This part is the tilting body of a welding robot's wrist, hung from one side of the forearm. It holds the turning tool flange and its gears. 3,000 a year.

Datum: where tilt axis (y) and tool axis (z) cross.
- Tilt bearing: 35 bore, inner ring from y -64 to -79, eight M4 on a 45 circle. The ring gear behind it has a hole with flats 32 apart.
- Seal sleeve: 57.4 bore, 8 long, ending at y -64.
- Cross shaft on y: two bearings 28 x 8, ending at y -81.5. 27 mm mitre gears meet at y -41.
- Pinion shaft at y -41, parallel to z, in a 16 mm bush; it drives a 67 mm gear on the flange, z -67 to -57.
- Flange bearing: 76 outside, top at z -68; its retaining ring seats at z -70, with eight M3 on an 88 circle.
- Upper oil seal round the flange: 63 outside, 5 wide, in a seat that ends at z -43.
- Cover over the mitre gears' room: on a 0.5 gasket at y -31, down to z -37. Five M3: three at 44 from the tilt axis, 18, 90 and 162° from x toward z, and two at x ±36, z -22.
- A 42.5 mm hose passes along z.
- The forearm's face is at y -56, out to 78 from the tilt axis.
- 10 kg at 200 mm; 70 N m peak; oil inside, IP67.

Large bores on two crossing axes call for a cored casting: A356 from a gravity die, then milled. The flange's bore and the mitre gears' room open into the same free space, so one core forms both. Outer faces have 1.5° of draft.

The body is a cheek 24 mm thick, from y -55 to -31, with a ring of 46 radius below it. The far side stays open, so the hose can bow out as the wrist tilts.

Eight M4 screws pass through an 8 mm floor and clamp bearing and ring gear. At 5.5 kN each and a friction of 0.12 they hold 8 x 5,500 x 0.12 x 0.0225 = 119 N m, against 70.

The hub inside the tilt bearing is a tight spot. Its wall round the 28 mm bearings is 3.5 mm, and 2 at the flats, which only clock the ring gear. Thinner still is the wall between the bush hole and the upper seal's seat: 41 - 8 - 31.5 = 1.5 mm.

All load between hub and cheek crosses a ring 57.6 outside and 53 inside, at y -55 to -56, so 2.3 mm thick. The peak of 70 N m puts 7 MPa of shear on it, which A356 bears easily.

The bush hole and the flange bearing's seat are both bored from below in one set-up, because their distance of 41 mm sets the play at the tool.

The part in FreeCAD (millimetres):

```python
"""Wrist housing."""

import math

import FreeCAD as App
import Part
from FreeCAD import Vector

PITCH = {3: 0.5, 4: 0.7, 5: 0.8, 6: 1, 8: 1.25, 10: 1.5, 12: 1.75}
CLEARANCE = {3: 3.4, 4: 4.5, 5: 5.5, 6: 6.6, 8: 9, 10: 11, 16: 18}  # ISO 273, medium; M16 is 0.5 wider
LEAD_IN = 0.5
DRILL_POINT = 140
DRAFT = 1.5
SHIM = 0.5  # nominal; each is chosen at assembly to set a preload, a mounting distance or a backlash
SMALL_BEARING = (12, 28, 8)
J5_BEARING, J5_BEARING_Y, J5_SEAL = (35, 95, 15), -64, (58, 72, 6)  # crossed roller ring with plain holes in both rings
SLEEVE_PRESS = 0.2
J5_SLEEVE = (57.4, J5_SEAL[0], 8)
J5_FLATS = 32
MITRE_BACK = 23
MITRE_PIN_Z = 19.5
CHEEK_R, WRIST_Y, CHEEK_FOOT, WRIST_RING_R, WRIST_RING_Z, WRIST_HUB_END = 54, (-55, -31), 30, 46, (-70, -41), -83
MITRE_ROOM = (53, -56)
WRIST_COVER_EDGE = -37
J6_PINION_ROOM = (20, -52)
J6_BEARING = (60, 76, 8)
J6_BEARING_TOP = -68
J6_TOP_SEAL = (55, 63, 5)
J6_ROOM = (70, -50)
J6_SEAT, RING_CIRCLE = J6_BEARING[1] + 0.01, 88  # H7 and g5: neither ring is pressed, both are clamped at their ends
J6_BUSH_D = 16
J6_BUSH_HEAD = (18, 2)
WRIST_BAND, WRIST_STEP = (47.5, -56), 2.5  # round the foot of the ring, and on its half toward the cheek
J6_PINION_RADIUS, J6_GEAR_RADIUS = 17 / 2, 65 / 2
X, Y, Z = Vector(1, 0, 0), Vector(0, 1, 0), Vector(0, 0, 1)


def polar(radius, angle):
    return radius * math.cos(math.radians(angle)), radius * math.sin(math.radians(angle))


def tight(d):
    """The bore that grips a bearing, M7."""
    return round(d - (0.01 if d < 30 else 0.02), 2)


def round_y(angle):
    """A direction across a cross axis, from X toward Z."""
    x, z = polar(1, angle)
    return Vector(x, 0, z)


def bore(mouth, out, d, depth, above=0):
    """A hole with a flat floor. above: metal that stands over the mouth."""
    return Part.makeCylinder(d / 2, depth + above, mouth + out * above, out * -1)


def seat(centre, out, d, depth):
    """A bore with a lead-in at its mouth."""
    lead_in = Part.makeCone(d / 2 + LEAD_IN, d / 2, LEAD_IN, centre, out * -1)
    return bore(centre, out, d, depth).fuse(lead_in)


def drilled(mouth, out, d, depth, above=0):
    """A blind hole with the drill's point at its floor."""
    tip = d / 2 / math.tan(math.radians(DRILL_POINT / 2))
    return bore(mouth, out, d, depth, above).fuse(Part.makeCone(d / 2, 0, tip, mouth - out * depth, out * -1))


def tapped(mouth, out, d, depth):
    """A blind tapped hole, over the deeper hole of its drill."""
    pilot = round(d - PITCH[d] + 0.01, 1)
    return bore(mouth, out, d, depth).fuse(drilled(mouth, out, pilot, depth + math.ceil(2 * PITCH[d])))


def oil_hole(mouth, out, wall):
    return bore(mouth, out, 8, wall, above=1)


def ridged(low, high, reach):
    """A slab from low to high along y that thickens toward x = 0: the draft on a face that lies along the pull."""
    rise = reach * math.tan(math.radians(DRAFT))
    corners = [(-reach, low), (reach, low), (reach, high), (0, high + rise), (-reach, high), (-reach, low)]
    outline = Part.makePolygon([Vector(x, y, -200) for x, y in corners])
    return Part.Face(outline).extrude(Z * 400)


def ridged_upright(low, high, reach):
    """The same slab, from low to high along z."""
    return ridged(low, high, reach).rotated(Vector(0, 0, 0), X, 90)


def hub_step(d, start, end):
    """A turned step of the hub, chamfered at its end."""
    straight = Part.makeCylinder(d / 2, start - end - LEAD_IN, Vector(0, start, 0), Y * -1)
    chamfer = Part.makeCone(d / 2, d / 2 - LEAD_IN, LEAD_IN, Vector(0, end + LEAD_IN, 0), Y * -1)
    return straight.fuse(chamfer)


J6_SHAFT_Y = -J6_PINION_RADIUS - J6_GEAR_RADIUS
MITRE_FLOOR = -MITRE_BACK - 1
CROSS_COLLAR = MITRE_BACK + 1
CROSS_SHOULDER_Y = J6_SHAFT_Y - CROSS_COLLAR - SHIM - 2 * SMALL_BEARING[2]
CROSS_SLEEVE_BORE = SMALL_BEARING[1] - 4
CHEEK_FACE_EDGE = WRIST_COVER_EDGE - 1
J6_BUSH_SEAT = J6_PINION_ROOM[1] + J6_BUSH_HEAD[1]
J6_SEAL_TOP = WRIST_RING_Z[1] - 2
FLATS_Y = J5_BEARING_Y - J5_BEARING[2] + 0.3

# The cheek: a round head that tapers to the ring
x, z = polar(CHEEK_R, -20)
foot_z = WRIST_RING_Z[0]
foot_x = CHEEK_FOOT - 2 + (x - CHEEK_FOOT + 2) * 5 / (z - foot_z + 5)
right, left = Vector(x, WRIST_Y[0], z), Vector(-x, WRIST_Y[0], z)
head = Part.Arc(right, Vector(0, WRIST_Y[0], CHEEK_R), left).toShape()
taper = Part.makePolygon([left, Vector(-foot_x, WRIST_Y[0], foot_z), Vector(foot_x, WRIST_Y[0], foot_z), right])
cheek_plan = Part.Face(Part.Wire([head] + taper.Edges))
cheek = cheek_plan.extrude(Y * 30).common(ridged(WRIST_Y[0] - 1, WRIST_Y[1] + 1, CHEEK_R + 1))

# The ring, with the band round its foot and the step on its half toward the cheek
ring_foot = Vector(0, 0, WRIST_RING_Z[0])
band = Part.makeCylinder(WRIST_BAND[0], 100, ring_foot).common(
    ridged_upright(WRIST_RING_Z[0] - 4, WRIST_BAND[1], WRIST_BAND[0] + 1))
ring_top = WRIST_RING_Z[1] - 1
ring_room = ridged_upright(WRIST_RING_Z[0] - 4, ring_top, WRIST_RING_R + 1)
step_room = ridged_upright(WRIST_RING_Z[0] - 4, ring_top + WRIST_STEP, WRIST_RING_R + 1).common(
    ridged(-CHEEK_R, 5, CHEEK_R))
ring = Part.makeCylinder(WRIST_RING_R, 100, ring_foot).common(ring_room.fuse(step_room).removeSplitter())

# The wear sleeve's seat and the bearing's pilot
sleeve_seat = hub_step(J5_SLEEVE[0] + SLEEVE_PRESS, WRIST_Y[0] + 2, J5_BEARING_Y)
pilot = hub_step(J5_BEARING[0] - 0.02, J5_BEARING_Y + 2, WRIST_HUB_END)
hub = sleeve_seat.fuse(pilot).removeSplitter()

wrist = cheek.fuse(band).removeSplitter()
wrist = wrist.fuse(ring).removeSplitter()
wrist = wrist.fuse(hub).removeSplitter()

for flat_x in (-J5_FLATS / 2 - 10, J5_FLATS / 2):
    wrist = wrist.cut(Part.makeBox(10, FLATS_Y - WRIST_HUB_END, J5_BEARING[0],
                                   Vector(flat_x, WRIST_HUB_END, -J5_BEARING[0] / 2)))
wrist = wrist.cut(Part.makeBox(3 * CHEEK_R, 5, 2 * CHEEK_R, Vector(-1.5 * CHEEK_R, WRIST_Y[1], CHEEK_FACE_EDGE)))

DOWN = Z * -1
WRIST_HOLES = [
    bore(Vector(0, WRIST_Y[1], 0), Y, MITRE_ROOM[0], WRIST_Y[1] - MITRE_ROOM[1], above=3),
    seat(Vector(0, MITRE_ROOM[1], 0), Y, tight(SMALL_BEARING[1]), MITRE_ROOM[1] - CROSS_SHOULDER_Y),
    bore(Vector(0, CROSS_SHOULDER_Y, 0), Y, CROSS_SLEEVE_BORE, CROSS_SHOULDER_Y - WRIST_HUB_END),
    seat(Vector(0, 0, WRIST_RING_Z[0]), DOWN, J6_SEAT, J6_BEARING_TOP - WRIST_RING_Z[0]),
    bore(Vector(0, 0, J6_BEARING_TOP), DOWN, J6_ROOM[0], J6_ROOM[1] - J6_BEARING_TOP),
    seat(Vector(0, 0, J6_ROOM[1]), DOWN, J6_TOP_SEAL[1], J6_SEAL_TOP - J6_ROOM[1]),
    bore(Vector(0, 0, J6_SEAL_TOP), DOWN, J6_TOP_SEAL[0] + 1.5, 6),
    bore(Vector(0, J6_SHAFT_Y, WRIST_RING_Z[0]), DOWN, J6_PINION_ROOM[0], J6_BUSH_SEAT - WRIST_RING_Z[0]),
    bore(Vector(0, J6_SHAFT_Y, J6_BUSH_SEAT), DOWN, J6_BUSH_D, MITRE_FLOOR - J6_BUSH_SEAT),
]

# Screws of the J5 bearing's inner ring
for k in range(8):
    x, z = polar(45 / 2, 22.5 + 45 * k)
    WRIST_HOLES.append(bore(Vector(x, MITRE_ROOM[1] + 2, z), Y, CLEARANCE[4], MITRE_ROOM[1] + 2 - J5_BEARING_Y))

# Screws of the cover
for x, z in [polar(88 / 2, 90 + 72 * k) for k in (0, 1, 4)] + [(-36, -22), (36, -22)]:
    WRIST_HOLES.append(tapped(Vector(x, WRIST_Y[1], z), Y, 3, 8))

# Screws of the bearing ring
for k in range(8):
    x, y = polar(RING_CIRCLE / 2, 22.5 + 45 * k)
    WRIST_HOLES.append(tapped(Vector(x, y, WRIST_RING_Z[0]), DOWN, 3, 10))

# the J6 shaft's pin is driven on into this to free its mitre gear
WRIST_HOLES.append(bore(Vector(0, MITRE_ROOM[1], -MITRE_PIN_Z), Y, 3.5, MITRE_ROOM[1] - J5_BEARING_Y))

WRIST_PLUGS = [oil_hole(Y * (sum(WRIST_Y) / 2) + round_y(a) * CHEEK_R, round_y(a), CHEEK_R - MITRE_ROOM[0] / 2 + 1)
               for a in (130, 186)]  # the mitre room
WRIST_PLUGS.append(oil_hole(Vector(-WRIST_BAND[0], 0, -62), X * -1,
                            WRIST_BAND[0] - J6_ROOM[0] / 2 + 1))  # the J6 gear's room

# One of two pips that stand side by side across a joint at its zero, well within one turn of its motor
ZERO_MARK = drilled(Vector(-CHEEK_R, WRIST_Y[0] + 3, 0), X * -1, 2, 1, above=1)

for hole in WRIST_HOLES + WRIST_PLUGS + [ZERO_MARK]:
    wrist = wrist.cut(hole)

result = wrist.removeSplitter()
Part.show(result)
```
